- Softens the stop at each end of an air cylinder's stroke; two per cylinder, 6,000 a year.
- Datum: the flat metal face it sits on. From there a round boss stands 2 mm high, 22.4 mm across, with an undercut 21 mm across and 1.1 mm wide at its foot.
- It must stay on this boss without glue and go on by hand.
- A flat metal face lands on it with up to 1,257 N and should not strike the boss in normal use.
- At the stops it lies in a 41 mm bore; one of the two also travels through a 40 mm bore. Air comes in through a 3 mm hole in the bore's wall and must flow freely round the part.
- At the start of a stroke, air must also reach the landing face inside the part.
- Grease, 0 to 50 °C. The mould may have no slides.

The part has to stretch over a boss, take blows and live with grease. Urethane (TPU) of 90 Shore A does all three, and moulding suits 6,000 a year.

It is a ring 36 mm across and 3 mm thick, 1 mm higher than the boss, which is the crush left before metal meets metal. The landing area is about 576 mm², so 1,257 N presses at 2.2 MPa.

A lip 1 mm thick with a 21 mm bore snaps into the undercut, stretching 0.7 mm a side over the boss. Above it the bore opens to 23 mm. Since the hole only widens away from the flat back, the part leaves a two-part mould without slides.

The outside leaves a 2.5 mm gap to the bore for air. Two airways, 2 mm wide and 0.8 mm deep, cross the landing face and feed the area inside the ring.

The model, in CadQuery:

```python
"""Bumper. The lip lies in the boss's undercut; the airways let air reach the whole piston while it rests on the bumper."""

import cadquery as cq

BORE = 40
BUMPER_D, BUMPER_BORE, BUMPER_T, BUMPER_LIP, AIRWAY_W, AIRWAY_DEPTH = 36, 23, 3, 1, 2, 0.8
UNDERCUT_D = 21

bumper = (
    cq.Workplane("XY")
    .circle(BUMPER_D / 2)
    .extrude(BUMPER_T)
    .faces(">Z")
    .workplane()
    .cboreHole(UNDERCUT_D, BUMPER_BORE, BUMPER_T - BUMPER_LIP)
    .faces(">Z")
    .workplane()
    .rect(AIRWAY_W, BORE)
    .cutBlind(-AIRWAY_DEPTH)
)

result = bumper
```
